This hatch closes the opening over a drone's electronics and is opened by hand, without tools, at every rigging. The opening is 104 × 336 mm with 20 mm corners. Measure y aft from its front edge, and z from the upper edges of two windows in a 4 mm frame at y = 12 to 16. The windows are 38 mm wide and 34 mm high with 11 mm corners, centred 29 mm either side of the middle, and may hold the hatch's front. This frame and a second one, at y = 308 to 312, rise to 1.7 mm under the outside. The hull's crown is at z = 38 at y = 80, 34 at y = 200 and 28 at y = 300. Ledges 48 to 50 mm from the middle lie 1.7 mm under the outside. From behind, a 3 mm spring bolt reaches forward to y = 329, 5.7 mm under the outside. Suction in flight lifts with about 10 N. Away from the windows, stay within 20 mm of the outside. We need 100 a year, for sun and rain.

The hatch has to continue the hull's curve, hold at both ends and open with one hand. I print it in PA12, because hooks, ribs and an undercut pocket then come in one piece without a tool.

The skin is 1.5 mm, with a 0.4 mm gap all round. Two hooks, 14 mm wide, reach about 3 mm under the window edges, and swing in as the rear comes down. At the rear a lug with a 3.2 mm hole takes the bolt. That makes one latch enough against 10 N.

A thin plate this long would bow, so five ribs stiffen it. The two long ones reach up to 13 mm under the outside. They stand 0.8 mm inside the ledges, so they clear them as the hatch shuts.

The finger pocket is 38 × 16 mm and 10 mm deep. It runs 8 mm under a rear lip that the fingers pull on. Its cup is closed, so rain cannot pass through it.

The model, in CadQuery:

```python
"""Top hatch, where it lies in the drone: y is 100 more and z 342 more than in the brief."""

import math
import cadquery as cq

SIDES = (1, -1)  # left, right
GLUE = 0.2  # bond line of the shells
SEAM = 0.4  # gap round hatches and covers
PLY = 4
HULL_WALL = 1.5
PARTING = 252  # the widest line, where the two shells meet
HULL_DRAFT = 0.025
HULL = [  # y, half width, belly, back, fullness above and below
    (-364, 3, 250, 254, 2, 2), (-361, 13, 241, 263, 2, 2), (-352, 25, 230, 275, 2, 2.1), (-335, 38, 218, 287, 2.1, 2.2),
    (-300, 54, 206, 304, 2.2, 2.4), (-250, 70, 197, 323, 2.3, 2.7), (-150, 91, 187, 349, 2.5, 3.1), (-50, 103, 181, 368, 2.7, 3.4),
    (50, 108, 178, 378, 3, 3.6), (180, 108, 178, 380, 3.2, 3.6), (300, 103, 178, 376, 3.2, 3.6), (400, 94, 178, 370, 3, 3.4),
    (520, 76, 192, 360, 2.7, 2.8), (660, 56, 211, 347, 2.4, 2.4), (840, 40, 226, 331, 2.2, 2.2), (1000, 30, 233, 317, 2.2, 2.2),
    (1240, 17, 239, 301, 2.2, 2.2)]
TOP_HATCH_Y, TOP_HATCH = 268, (104, 336, 20)  # middle; width, length, corner radius
BOLT_LATCH_Y = 454
HOOK_X, HOOK_Z, HOOK_TOE = 29, 342, 3.5  # the top hatch hooks into the spar frame's upper windows; its spring bolt is bonded in while shot
GRIP_Y, GRIP, GRIP_DEPTH, GRIP_LIP = 388, (38, 16, 5), 10, 8  # a closed finger pocket lifts the hatch
SPAR_FRAME_Y = 112
REAR_FRAME_Y = 408


def block(x0, x1, y0, y1, z0, z1):
    return cq.Workplane("XY", origin=(x0, y0, z0)).box(x1 - x0, y1 - y0, z1 - z0, centered=False)


def slab(plane, centre, size, z0, z1, grow=0):
    """An upright prism with round corners; size is width, length and corner radius."""
    outline = cq.Sketch().rect(size[0] + 2 * grow, size[1] + 2 * grow).vertices().fillet(size[2] + grow).reset()
    return cq.Workplane(plane).placeSketch(outline.moved(cq.Location(cq.Vector(*centre, z0)))).extrude(z1 - z0)


def even(rows, count, weight=2):
    """Rows at even steps, on curves that pass through the given ones and never overshoot them."""
    steps = [math.hypot(b[0] - a[0], weight * max(abs(v - u) for u, v in zip(a[1:], b[1:]))) for a, b in zip(rows, rows[1:])]
    rates = [[(v - u) / h for u, v in zip(a, b)] for a, b, h in zip(rows, rows[1:], steps)]
    slopes = [rates[0], *([2 * p * q / (p + q) if p * q > 0 else 0 for p, q in zip(a, b)] for a, b in zip(rates, rates[1:])), rates[-1]]
    out = []
    for i in range(count):
        s, k = i * sum(steps) / (count - 1), 0
        while k < len(steps) - 1 and s > steps[k]:
            s, k = s - steps[k], k + 1
        t, h = s / steps[k], steps[k]
        out.append([(1 + 2 * t) * (1 - t) ** 2 * a + t * (1 - t) ** 2 * h * p + t * t * (3 - 2 * t) * b + t * t * (t - 1) * h * q
                    for a, b, p, q in zip(rows[k], rows[k + 1], slopes[k], slopes[k + 1])])
    return out


def half_outline(row, side, mid, draft):
    """Seventeen evenly spaced points over (side 1) or under (-1) the widest line of a section."""
    y, half, z0, z1, above, below = row
    high, power = (z1 - mid, above) if side > 0 else (z0 - mid, below)
    turns = [k * math.pi / 400 for k in range(401)]
    rise = [math.sin(t) ** (2 / power) if 0 < k < 400 else 0 for k, t in enumerate(turns)]
    fine = [((half - draft * abs(high) * r) * math.copysign(abs(math.cos(t)) ** (2 / power), math.cos(t)), mid + high * r) for t, r in zip(turns, rise)]
    run = [0]
    for a, b in zip(fine, fine[1:]):
        run.append(run[-1] + math.dist(a, b))
    points, i = [], 0
    for s in (run[-1] * k / 16 for k in range(17)):
        while i < 399 and run[i + 1] <= s:
            i += 1
        x, z = (a + (b - a) * (s - run[i]) / (run[i + 1] - run[i]) for a, b in zip(fine[i], fine[i + 1]))
        points.append(cq.Vector(x, y, z))
    return points


def sections(rows, count, side, inset=0, mid=0, draft=0):
    """The upper or lower curves of a body along Y, inset from its surface."""
    grid = [half_outline(row, side, mid, draft) for row in even(rows, count)]
    curves = []
    for k, ring in enumerate(grid):
        points = []
        for j, p in enumerate(ring):
            along = grid[min(k + 1, count - 1)][j] - grid[max(k - 1, 0)][j]
            across = ring[j + 1] - ring[j - 1] if 0 < j < 16 else cq.Vector(0, 0, side if j == 0 else -side)
            q = p - along.cross(across).normalized() * (side * inset)
            points.append(q + along * ((points[0].y - q.y) / along.y) if points else q)
        step = (points[1] - points[0]).Length
        ends = [cq.Vector(-draft, 0, up * side).normalized() * step for up in SIDES]
        curves.append(cq.Edge.makeSpline(points, tangents=ends, parameters=list(range(17)), scale=False))
    return curves


HULL_SECTIONS = 52
LINING = HULL_WALL + GLUE  # what is bonded inside the shells lies this far under the outside


def hull(inset=0):
    halves = (sections(HULL, HULL_SECTIONS, side, inset, PARTING, HULL_DRAFT) for side in SIDES)
    return cq.Solid.makeLoft([cq.Wire.assembleEdges(pair) for pair in zip(*halves)])


outside = hull()


def on_hull(x, y, skin=outside):
    """Where an upright line from inside meets the hull, with the normal there."""
    line = cq.Edge.makeLine(cq.Vector(x, y, PARTING), cq.Vector(x, y, 450))
    point = max((v.Center() for v in line.intersect(skin).Vertices()), key=lambda p: p.z)
    back = cq.Workplane(obj=skin).faces(">Z").val()
    return point, back.normalAt(point)


def on_back(y, skin=outside):
    point, normal = on_hull(0, y, skin)
    return cq.Plane(origin=(0, y, point.z), xDir=(1, 0, 0), normal=(0, normal.y, normal.z))


rear, latch = TOP_HATCH_Y + TOP_HATCH[1] / 2, on_back(BOLT_LATCH_Y, hull(LINING))
grip, pocket = on_back(GRIP_Y), (GRIP[0], GRIP[1] + GRIP_LIP, GRIP[2])

# two hooks that swing into the spar frame as the rear edge comes down, five stiffeners, the latch's lug and the pocket's cup
ribs = block(-47, 47, SPAR_FRAME_Y + PLY + SEAM, SPAR_FRAME_Y + PLY + 5, HOOK_Z + 26, 400)
edge = [(y, on_hull(46, y)[0].z - drop) for y, drop in ((SPAR_FRAME_Y + 7, 9), (180, 13), (300, 13), (REAR_FRAME_Y - 3, 7))]
for s in SIDES:
    hook = (
        cq.Workplane("YZ", origin=(s * HOOK_X - 7, SPAR_FRAME_Y + PLY + SEAM, HOOK_Z - SEAM))
        .polyline([(0, 50), (0, 0), (1 - HOOK_TOE, 0), (-HOOK_TOE, -0.6), (-HOOK_TOE, -2), (0, -4), (3.5, -4), (5.5, 50)])
        .close()
        .extrude(14)
    )
    stiffener = (
        cq.Workplane("YZ", origin=(s * 46 - 1.2, 0, 0))
        .polyline([*edge, (edge[-1][0], 400), (edge[0][0], 400)])
        .close()
        .extrude(2.4)
    )
    ribs = ribs.union(hook).union(stiffener)
for y in (215, 315):
    ribs = ribs.union(block(-46, 46, y - 0.8, y + 0.8, on_back(y).origin.z - 10, 400))
lug = cq.Workplane(latch).pushPoints([(0, rear - BOLT_LATCH_Y - 5, 0.5)]).box(12, 6, 19)
bolt = cq.Workplane(latch).pushPoints([(0, -40, -4)]).cylinder(40, 3.2 / 2, direct=cq.Vector(0, 1, 0), centered=(True, True, False))
cup = slab(grip, (0, GRIP_LIP / 2), pocket, -GRIP_DEPTH - HULL_WALL, 5, HULL_WALL)
ribs = ribs.union(lug).cut(bolt).union(cup).intersect(cq.Workplane(obj=hull(HULL_WALL / 2)))

result = (
    cq.Workplane(obj=outside)
    .intersect(slab("XY", (0, TOP_HATCH_Y), TOP_HATCH, 340, 400, -SEAM))
    .cut(cq.Workplane(obj=hull(HULL_WALL)))
    .union(ribs)
    .cut(slab(grip, (0, 0), GRIP, -5, 5))
    .cut(slab(grip, (0, GRIP_LIP / 2), pocket, -GRIP_DEPTH, -2.5))
)
```
